The operator of a hanging glass lifter steadies it by a handle on the tilting carrier.

1. It is welded to the flat rear face of a steel plate. The free strip there lies 60 to 98 mm left of the centreline and 195 to 260 mm below the hub.
2. The grip should reach at least 270 mm further down than the strip.
3. A frame turns in front of the plate, up to 17 mm ahead of its rear face. At the handle's far end, the hand needs at least 150 mm of clearance from it.
4. It must bear a pull of 300 N at the end in any direction.
5. Bare or gloved hands, outdoors, painted.
6. 60 a year.

A single round bar can be both the weld foot and the grip, so there is no joint between them. It is bent once from 18 mm S355 bar.

The first 62 mm lies flat on the plate and takes the weld. Then the bar bends back by 27 degrees and runs on straight for 315 mm. Its end is about 303 mm below the foot and 148 mm further back, which puts it some 165 mm behind the turning frame.

The pull decides the diameter. At the foot the lever is √(303² + 148²) = 337 mm, so 300 N gives 101 N m. An 18 mm bar has a section modulus of 573 mm³, and the stress is 177 N/mm², about half of the 345 N/mm² at which S355 of this thickness yields.

The bend's radius of 50 mm, nearly three diameters, is easy to form cold. Both ends have a 1.5 mm chamfer for the hand's sake.

The part in build123d (millimetres):

```python
"""Handle. Guide bar: its foot lies on the plate's rear face, the rest leans back.

The origin is the centre of the foot's upper end; x runs down along the plate, y back from it. The plate's face is at y = -9.
"""

from build123d import *

HANDLE_D = 18
HANDLE_FOOT = 62
HANDLE_BEND = 27
HANDLE_R = 50
HANDLE_L = 315
HANDLE_EDGE = 1.5

with BuildPart() as bar:
    with BuildLine() as path:
        foot = Line((0, 0), (HANDLE_FOOT, 0))
        knee = JernArc(foot @ 1, foot % 1, HANDLE_R, HANDLE_BEND)
        PolarLine(knee @ 1, HANDLE_L, HANDLE_BEND)
    with BuildSketch(Plane.YZ):
        Circle(HANDLE_D / 2)
    sweep(path=path.wire())
    chamfer([e for f in bar.faces().filter_by(GeomType.PLANE) for e in f.edges()], HANDLE_EDGE)

result = bar.part
```
